- Lower metal face of an insulating card in a power module: it lets the card be soldered down and passes the chips' heat on.
- Above: alumina, 53.6 x 48 x 0.38 mm, with the two corners at one short end cut off by 10 mm. This part is bonded to it at about 1070 °C.
- The ceramic's other face carries 0.3 mm copper tracks over most of its area, at up to 800 V, ending 1 mm from its edge.
- Below: an earthed copper base with 0.25 mm of solder. Four 2.5 mm spacers stand on a 46 x 27 mm grid about the card's centre.
- The card has to stay flat after bonding.
- No etching in the shop.

Copper shrinks more than alumina as the bond cools, so copper on one face only would bend the card. This foil is 0.3 mm thick, the same as the tracks opposite, and covers a similar area, so the two pulls nearly cancel. Oxygen-free copper suits the furnace bond and spreads heat well.

The outline follows the ceramic, 1 mm inside it all round: 51.6 x 46 mm, with the same two corners cut. From live track to this earthed foil, the path round the ceramic's edge is then 1 + 0.38 + 1 = 2.4 mm, instead of the 1 + 0.38 = 1.4 mm that a foil out to the edge would leave.

It is blanked from foil in one stroke, which needs no etching. Corners are rounded to 1 mm, since sharp ones would gather both the electric field and the bond's peel stress. It has no holes: all four spacers bear on plain copper, and no heat path is interrupted.

The model, in OpenSCAD:

```openscad
// Back copper.

$fn = 96;

CERAMIC_L = 53.6;
CERAMIC_W = 48;
CERAMIC_CORNER = 10;
FOIL_T = 0.3;
MARGIN = 1;
inset = MARGIN;
thickness = FOIL_T;

module ceramic_outline() {
    x = CERAMIC_L / 2;
    y = CERAMIC_W / 2;
    polygon([
        [-x, -y],
        [x - CERAMIC_CORNER, -y],
        [x, -y + CERAMIC_CORNER],
        [x, y - CERAMIC_CORNER],
        [x - CERAMIC_CORNER, y],
        [-x, y]
    ]);
}

// Inset from the ceramic's edge, with corners rounded to the same radius
module outline() {
    offset(r = inset)
        offset(delta = -2 * inset)
            ceramic_outline();
}

linear_extrude(height = thickness)
    outline();
```
